A motor's holding brake bolts to a bearing cap, and the distance between the two sets the brake's air gap. We need a spacer for that joint, in two equal pieces, that a fitter can change without pulling the bearing.

Measured from the shaft's axis:
- The cap is 74 mm across, with a 43.97 mm spigot, 2 mm high, that enters the brake's 44 mm bore.
- M5 screws stand on a 62 mm circle at 0, 90, 180 and 270°.
- M3 screws stand on a 64 mm circle at 45 and 225°.
- A 4 mm dowel stays in the cap on the 62 mm circle at 135°.
- The nominal space to fill is 0.3 mm; from motor to motor it runs from 0.1 to 0.5 mm, and the fitter picks the thickness that sets the gap. The M5 and M3 screws are out while the spacer goes in.
- Oil vapour and up to about 110 °C.

6,000 pieces a year.

Because the bearing and cap stay put, the spacer has to come in from the side. Each piece is a little less than half a ring, from 44.1 mm inside to 74 mm outside, so it slides straight over the spigot.

The straight edges stand 2.2 mm back from the centre line. That leaves 4.4 mm between the halves, and the 4 mm dowel passes through with 0.2 mm on each side. The halves are therefore split at 135 and 315°, and both are the same piece: one M3 hole of 3.4 mm in the middle and an M5 hole 45° to either side. The M5 holes are 6.6 mm, so a half that sits slightly off still lets the screws through.

Stainless 304 strip, 0.3 mm thick, does not rust in the joint and sets the gap by its own thickness. One compound die blanks and pierces it, and the same outline serves other thicknesses. Corners are rounded 0.5 mm.

The part in build123d (millimetres):

```python
"""Brake shim. One half, which slides in from the side between cap and brake.

The shaft's axis is at the origin. The M3 hole is drawn on +X, which is 45 degrees on the cap for one half and 225 for the other.
"""

from math import cos, radians, sin
from build123d import *

CLEAR = {2.5: 2.9, 3: 3.4, 4: 4.5, 5: 5.5, 6: 6.6}
HUB_SCREW_CIRCLE = 62
CAP_D = 74
CAP_SCREW_CIRCLE = 64
CAP_SCREW_ANGLE = 45
BRAKE_BORE = 44
SHIM_T, SHIM_SPLIT = 0.3, 4.4  # two halves, picked from 0.1 to 0.5 to set the gap


def polar(radius, angle):
    return (radius * cos(radians(angle)), radius * sin(radians(angle)))


def sector(inner, outer, start, end, inset=0, corner=0, z=0):
    """Part of a ring between two angles, its straight sides moved in by inset."""
    with BuildSketch(Plane.XY.offset(z)) as sketch:
        Circle(outer)
        Circle(inner, mode=Mode.SUBTRACT)
        for angle, side, edge in ((start, 1, Align.MIN), (end, -1, Align.MAX)):
            with Locations(Rot(0, 0, angle) * Pos(0, side * inset)):
                Rectangle(4 * outer, 2 * outer, align=(Align.CENTER, edge), mode=Mode.INTERSECT)
        if corner:
            fillet(sketch.vertices(), corner)
    return sketch.sketch


with BuildPart() as shim:
    with BuildSketch():
        add(sector(BRAKE_BORE / 2 + 0.05, CAP_D / 2, -90, 90, SHIM_SPLIT / 2, corner=0.5))
        with Locations(*[polar(HUB_SCREW_CIRCLE / 2, angle - CAP_SCREW_ANGLE) for angle in (0, 90)]):
            Circle(CLEAR[6] / 2, mode=Mode.SUBTRACT)
        with Locations((CAP_SCREW_CIRCLE / 2, 0)):
            Circle(CLEAR[3] / 2, mode=Mode.SUBTRACT)
    extrude(amount=SHIM_T)

result = shim.part
```
